The far end of a trombone slide is a thin tube, 14.29 mm in diameter, bent through a half circle of 42 mm centre-line radius. This piece protects the outside of that bend from knocks and carries, at the apex, a 3.4 mm peg with a rubber tip on which the instrument may rest on the floor. Up to 40 N comes in there. A 5 mm drain nipple stands on the outside of the bend 64° from the apex and must stay free. Breath water and sweat reach the surface; 4,000 are made a year.

A peg fixed straight to the bend would push on one spot of thin tube, so the load is spread by a curved strip soldered along the outside.

The strip is 0.5 mm C260 sheet, 6.5 mm wide, and follows the bend for 35° each side of the apex, about 60 mm. It ends well before the nipple. Some 400 mm² of solder carries the 40 N, or 0.1 MPa.

Its inner radius across the tube is 7.195 mm, which leaves 0.05 mm for solder. The strip wraps only about 27° to each side of the tube's crest, so it presses to its double curve in one straight stroke without undercuts, and is then trimmed. The peg is silver-brazed on before the strip is soft-soldered to the bend.

The model, in CadQuery:

```python
"""Guard."""

import math

import cadquery as cq

SOLDER = 0.1  # play of a soldered socket, on the diameter
SHEET = 0.5
SLIDE_SPAN = 84
TUBE_D = 14.29  # 9/16 in tube: outer tubes and crook
CROOK_R = SLIDE_SPAN / 2
GUARD_ARC, GUARD_W = 70, 6.5
GUARD_R = (TUBE_D + SOLDER) / 2

# heights of the strip's inner and outer corners
inner = CROOK_R + math.sqrt(GUARD_R**2 - (GUARD_W / 2) ** 2)
outer = CROOK_R + math.sqrt((GUARD_R + SHEET) ** 2 - (GUARD_W / 2) ** 2)

guard = (
    cq.Workplane("YZ")
    .moveTo(-GUARD_W / 2, inner)
    .threePointArc((0, CROOK_R + GUARD_R), (GUARD_W / 2, inner))
    .lineTo(GUARD_W / 2, outer)
    .threePointArc((0, CROOK_R + GUARD_R + SHEET), (-GUARD_W / 2, outer))
    .close()
    .revolve(GUARD_ARC, (0, 0, 0), (1, 0, 0))
    .rotate((0, 0, 0), (0, 1, 0), -GUARD_ARC / 2)
)

result = guard
```
